A wooden rotor blade needs metal at its root to pass its load to the bolt. One of these parts is bonded to each face of the root.

The datum is the blade bolt's axis, with x outward along the blade. The root is 42 mm wide and 18 mm thick, and keeps that section to x = 62 mm. A bush of 11.97 mm outside diameter passes through at x = 0, and two 5 mm rivets at x = 28 and 50 mm.

The blade sits in a fork whose cheeks can start up to 12 mm from the blade's mid-plane; we cut the gap to suit you. The fork's floor is 26 mm inboard of the bolt, with 2.3 mm blends beside the cheeks. The blade must fold at least 90° either way.

Each blade pulls 5.2 kN, and lift bends it with up to 80 N m. At 12 blades per aircraft we use 480 a year.

Two plates on an 18 mm root share the pull, 2.6 kN each. At 2.28 mm thick their middles are 20.3 mm apart, so 80 N m adds 3.9 kN to one of them. That plate carries 6.5 kN: about 95 MPa across the bush hole and 238 MPa where the bush bears on it. I choose 7075-T6 for that bearing pressure.

The flat outline is cut by laser. The bush's hole is then drilled and reamed to 12 mm in a jig, because its fit sets the blade's position. The rivet holes are 5.1 mm.

The plate covers the root's full 42 mm width out to x = 62 mm, which gives the glue the largest area on the straight section. Its heel is an arc of 23 mm radius about the bolt. The fork's blends begin 23.7 mm from the bolt, so the heel turns past them with 0.7 mm to spare as the blade folds.

The model, in CadQuery:

```python
"""Root plate. Bonded and riveted to each side of the root, it takes the blade's pull and bending to the bush."""

import math
import cadquery as cq

BLADE_ROOT_W = 42
BLADE_HEEL = 23
BLADE_NECK = (62, 150)
BUSH_D = 12
ROOT_PLATE_T, ROOT_RIVETS, ROOT_RIVET = 2.28, (28, 50), 5

SPAR_HALF = BLADE_ROOT_W / 2
HEEL_X = -math.sqrt(BLADE_HEEL**2 - SPAR_HALF**2)  # where the heel's arc meets the straight sides

plate = (
    cq.Workplane("XY")
    .moveTo(HEEL_X, -SPAR_HALF)
    .lineTo(BLADE_NECK[0], -SPAR_HALF)
    .lineTo(BLADE_NECK[0], SPAR_HALF)
    .lineTo(HEEL_X, SPAR_HALF)
    .threePointArc((-BLADE_HEEL, 0), (HEEL_X, -SPAR_HALF))
    .close()
    .extrude(ROOT_PLATE_T)
    .faces(">Z")
    .workplane(origin=(0, 0, 0))
    .hole(BUSH_D)
    .pushPoints([(x, 0) for x in ROOT_RIVETS])
    .hole(ROOT_RIVET + 0.1)
)

result = plate
```
